In our hand hoist one pinion drives two of these gears, one on each side, and they are meant to share the load equally. Please design the gear; 400 a year.

- Pinion: 12 teeth, module 1.5, 20°, profile shift +0.3, 14.4 mm wide. Centre distance 45 mm.
- Shaft: a hexagon, 12.9 mm across flats and 13 mm long. The shaft's own 12-tooth pinion has a tooth in line with each corner.
- The case leaves 40 mm radius round the shaft.

Each gear passes 41 N·m at proof load. It turns slowly, in grease, inside a closed case. Any gear must fit any shaft in any position, and both sets must still mesh alike.

The centre distance gives 48 teeth: 1.5 × (12 + 48)/2 = 45 mm. A shift of −0.3 balances the pinion's +0.3. The tips are then 74.1 mm across and clear the case by 3 mm.

Tooth force is 41/0.036 = 1,140 N. On a 13 mm face against an 18 mm pinion, the contact stress is 474 × √(1,140/(13 × 18) × 1.25), about 1,170 MPa. That is too much for unhardened steel, so the gear is 16MnCr5, case-hardened to 58 HRC.

The face fills the 13 mm hexagon. The hole is broached 13 mm across flats, for 0.1 mm of play. The gear is hobbed with a tooth on a corner of that hexagon. As 48 divides by six, every corner then has a tooth, and all six positions on the shaft are the same. Both sets are timed alike without marks, which is what lets them share.

CAD program (CadQuery, mm):

```python
"""Lay gear."""

from math import atan, cos, pi, radians, sin, sqrt, tan
import cadquery as cq

CHAMFER = 0.8
BORE_CHAMFER = 0.5
LAY_HEX = 13
WHEEL_GEAR = (1.5, 48, -0.3, 0.15)
LAY_GEAR = [(74.1, 13)]


def tooth_gaps(gear, length):
    """The gaps of an involute gear with a tooth on +x."""
    m, z, shift, backlash = gear
    pitch, angle = m * z / 2, radians(20)
    base, root, tip = pitch * cos(angle), pitch + m * (shift - 1.25), pitch + m * (shift + 1.1)
    half = pi / 2 / z - (2 * shift * m * tan(angle) - backlash) / (2 * pitch) - (tan(angle) - angle)
    low = max(base, root)
    flank = []
    for r in (low + (tip - low) * (k / 5) ** 1.5 for k in range(6)):
        roll = sqrt(max(r * r / base ** 2 - 1, 0))
        turn = half + roll - atan(roll)
        flank.append((r * cos(turn), r * sin(turn)))
    opposite = [(x, -y) for x, y in flank]
    foot = (root * cos(half), root * sin(half))
    gap = (
        cq.Workplane("XY")
        .moveTo(foot[0], -foot[1])
        .lineTo(*opposite[0])
        .spline(opposite[1:], includeCurrent=True)
        .lineTo(tip + m, 0)
        .lineTo(*flank[-1])
        .spline(flank[-2::-1], includeCurrent=True)
        .lineTo(*foot)
        .close()
        .extrude(length)
        .val()
    )
    return cq.Workplane("XY").polarArray(0, 180 / z, 360, z).eachpoint(lambda loc: gap.moved(loc))


diameter, length = LAY_GEAR[0]
across = LAY_HEX
radius, bore = diameter / 2, across / 2

# The bore is turned undersize; the hexagon then opens it and leaves its chamfers.
blank = (
    cq.Workplane("XZ")
    .polyline([
        (radius - CHAMFER, 0),
        (radius, CHAMFER),
        (radius, length - CHAMFER),
        (radius - CHAMFER, length),
        (bore + BORE_CHAMFER, length),
        (bore - BORE_CHAMFER, length - 2 * BORE_CHAMFER),
        (bore - BORE_CHAMFER, 2 * BORE_CHAMFER),
        (bore + BORE_CHAMFER, 0),
    ])
    .close()
    .revolve(360, (0, 0), (0, 1))
)

hexagon = cq.Workplane("XY").polygon(6, across / cos(pi / 6)).extrude(length)

result = blank.cut(tooth_gaps(WHEEL_GEAR, length)).cut(hexagon)
```
